The front right leg of a 46 g hopping crawler hangs under a springy plastic sheet 0.76 mm thick and meets a smooth wood floor 51 mm below. Take the screw hole in the sheet's underside as datum: an M2 x 6 self-tapping screw comes down through it, and a second 2.2 mm hole lies 4 mm outboard, free to fix the leg's direction. From square to the sheet, the foot leans 11° outboard and 2° forward. The foot must slide on a hard edge and also carry a grip strip behind that edge, 2 mm thick, 5 mm high and 22 mm long at the floor, running inboard from 7.5 mm outboard of the leaning axis through the screw. The left foot swings close by, so stay within 18 mm inboard of that axis. The sheet can pass about 150 N mm fore and aft into the root before it yields. Ten are needed a year, as light as practical.

Light and stiff, with a skewed root and only ten a year: that suits a hollow PLA print. The blade is 6 mm thick and widens from 12 mm at the root to 24 mm at the sole to carry the strip. Its outer edge runs out by 2.5 mm, which keeps the foot further from its neighbour.

Inside are two cells with a rib between them, which halves the span that the upper skin must bridge. The skins are 0.6 mm and the edges 1.1 mm. At the top of the cells 150 N mm gives about 150/51 = 3 MPa. The root stays solid for 8.5 mm round a 1.7 mm pilot, 7 mm deep and drilled to size after printing.

The root face is cut to the 11° and 2°. A 2 mm pip, 0.7 mm high, enters the second hole and stops the leg from turning on its single screw. The foot is thinned to a 2.4 mm lip, rounded R1 to slide, with the strip glued behind it.

CAD program (CadQuery, mm):

```python
"""Front right leg."""

import cadquery as cq

FRONT, RIGHT = 1, -1
LEAD_IN = 0.3  # chamfer at the mouth of a printed hole
LEG_LENGTH = 51
LEG_THICK = 6
LEG_ROOT = 12
LEG_SOLE = 24
LEG_FLARE = 2.5  # the outer edge runs out by this much, which keeps left and right feet apart
LEG_R = 2
LEG_CANT = 11  # the root is cut to the sheet's sideways slope at the leg, so that the sole lies level
LEG_RAKE = 2
PILOT = 1.7
PILOT_DEPTH = 7
PIP_D = 2  # it enters a second hole in the sheet, and so sets and keeps the leg's toe
PIP_H = 0.7
PIP_Y = 4  # outward from the screw
PIP_CHAMFER = 0.15
LEG_SKIN = 0.6  # three layers on each broad face
LEG_WALL = 1.1  # two beads at each edge, in the rib and over the foot
ROOT_SOLID = 8.5  # round the screw
FOOT_H = 5
LIP = 2.4
LIP_LENGTH = 23.5
LIP_R = 1
PAD = 2


def blade_width(z):
    return LEG_ROOT + (LEG_SOLE - LEG_ROOT) * -z / LEG_LENGTH


def blade_edge(z):
    """The outer edge, from the z axis, which starts at the screw and leans with the blade."""
    return LEG_ROOT / 2 + LEG_FLARE * -z / LEG_LENGTH


def pad_x(end):
    """The pad's rear face. Lip and pad lie flush with the leg's outer face, and every pad looks to the rear."""
    return LEG_THICK / 2 - LIP - PAD if end == FRONT else -LEG_THICK / 2


def leg_lean(end, side):
    """How the blade stands to its root face."""
    cant = cq.Location((0, 0, 0), (1, 0, 0), side * LEG_CANT)
    rake = cq.Location((0, 0, 0), (0, 1, 0), -end * LEG_RAKE)
    return cant * rake


def make_leg(end, side):
    """A hollow blade with a straight outer edge. Origin: the screw, in the root face."""
    lip_x = pad_x(end) + PAD + LIP / 2
    root = cq.Plane(leg_lean(end, side).inverse)

    sections = []
    for z in (LEG_ROOT / 2, -LEG_LENGTH):
        y = side * (blade_edge(z) - blade_width(z) / 2)
        section = cq.Sketch().rect(LEG_THICK, blade_width(z)).vertices().fillet(LEG_R)
        sections.append(section.moved(cq.Location((0, y, z))))
    leg = cq.Workplane("XY").placeSketch(*sections).loft()
    leg = leg.cut(cq.Workplane(root).rect(2 * LEG_SOLE, 2 * LEG_SOLE).extrude(LEG_ROOT))

    for beside in (-1, 1):  # two cells with a rib between them
        sections = []
        for z in (-ROOT_SOLID, FOOT_H + LEG_WALL - LEG_LENGTH):
            cell = (blade_width(z) - 3 * LEG_WALL) / 2
            y = side * (blade_edge(z) - blade_width(z) / 2) + beside * (cell + LEG_WALL) / 2
            section = cq.Sketch().rect(LEG_THICK - 2 * LEG_SKIN, cell).vertices().chamfer(LEG_R / 2)
            sections.append(section.moved(cq.Location((0, y, z))))
        leg = leg.cut(cq.Workplane("XY").placeSketch(*sections).loft())

    # the foot is thinned to its lip
    sole = cq.Workplane("XY", origin=(0, 0, -LEG_LENGTH))
    lip = sole.center(lip_x, side * blade_edge(-LEG_LENGTH)).rect(LIP, 2 * LIP_LENGTH).extrude(FOOT_H)
    foot = (
        cq.Workplane("XY", origin=(0, 0, -LEG_LENGTH))
        .rect(2 * LEG_THICK, 2 * LEG_SOLE)
        .extrude(FOOT_H)
        .cut(lip)
    )
    leg = leg.cut(foot)

    # the lip slides on a round edge
    runner = (
        cq.Workplane("XZ", origin=(lip_x, 0, -LEG_LENGTH + FOOT_H / 2))
        .rect(LIP, FOOT_H)
        .extrude(LEG_SOLE, both=True)
        .edges("|Y")
        .fillet(LIP_R)
    )
    below = (
        cq.Workplane("XZ", origin=(lip_x, 0, -LEG_LENGTH))
        .rect(LEG_THICK, 2 * LIP_R)
        .extrude(LEG_SOLE, both=True)
        .cut(runner)
    )
    leg = leg.cut(below)

    leg = leg.copyWorkplane(cq.Workplane(root)).cskHole(PILOT, PILOT + 2 * LEAD_IN, 90, PILOT_DEPTH)
    pip = (
        cq.Workplane(root)
        .center(0, side * PIP_Y)
        .circle(PIP_D / 2)
        .extrude(PIP_H)
        .faces(">Z")
        .edges()
        .chamfer(PIP_CHAMFER)
    )
    return leg.union(pip)


result = make_leg(FRONT, RIGHT)
```
